Please draw the pin that carries a track roller under a slide's carriage. Count heights upward from the lower face of the roller's inner ring.

The inner ring has a 5 mm bore and an outside of 8.5 mm, and reaches up to 8 mm. The outer ring turns round it with 0.1 mm between them. A spacer with a 5.1 mm bore fills 8 to 11.5 mm. From there the aluminium carriage offers an M5 thread right through to its top at 22.5 mm, where tool plates lie flat.

The pin goes in from below with a hex key and is tightened to 3.5 N m. Below the roller there are 30 mm to the frame. The roller is pressed sideways with up to 200 N, at height 4 mm. We use 1,600 a year, indoors.

The worst section is the thread's core, 4.0 mm across, where the pin enters the carriage. Tightening pulls with about 3,500 N, or 3,500 / 12.7 = 276 MPa. If the clamped stack gave no help, the roller would add 200 × 7.5 / 6.4 = 234 MPa of bending. Mild steel would yield at that sum, so the pin is 42CrMo4, turned from bar.

The head is 8.4 mm across, just inside the inner ring's 8.5 mm, so it clamps the ring and stays off the turning one. It is 5 mm high and has a socket for a 4 mm key, 2.5 mm deep. That leaves 25 mm below it, enough for a key with a short arm.

The shank is 4.98 mm thick, a sliding fit in the roller. It is 22 mm long, which puts 10.5 mm of thread into the aluminium and ends 0.5 mm below the carriage's top.

CAD program (CadQuery, mm):

```python
"""Fixed axle."""

import math
import cadquery as cq

DRILL_POINT = 140
SHAFT_EDGE = 0.5
AXLE_D, AXLE_HEAD_D, AXLE_HEAD_H, AXLE_KEY, AXLE_SOCKET, AXLE_PILOT = 5, 8.4, 5, 4.05, 2.5, 3
AXLE_PLAY = 0.02
FIXED_AXLE_L = 22


def point(d):
    """Length of a drill's point."""
    return d / 2 / math.tan(math.radians(DRILL_POINT / 2))


length = FIXED_AXLE_L

pilot = (
    cq.Workplane("XZ", origin=(0, 0, -AXLE_HEAD_H))
    .polyline([
        (0, 0),
        (AXLE_KEY / 2, 0),
        (AXLE_KEY / 2, AXLE_PILOT),
        (0, AXLE_PILOT + point(AXLE_KEY)),
    ])
    .close()
    .revolve(360, (0, 0), (0, 1))
)
socket = (
    cq.Workplane("XY", origin=(0, 0, -AXLE_HEAD_H))
    .polygon(6, AXLE_KEY / math.cos(math.pi / 6))
    .extrude(AXLE_SOCKET)
)
pin = (
    cq.Workplane("XY")
    .circle(AXLE_HEAD_D / 2)
    .extrude(-AXLE_HEAD_H)
    .union(cq.Workplane("XY").circle((AXLE_D - AXLE_PLAY) / 2).extrude(length))
    .faces("<Z or >Z")
    .edges()
    .chamfer(SHAFT_EDGE)
    .cut(pilot)
    .cut(socket)
)

result = pin
```
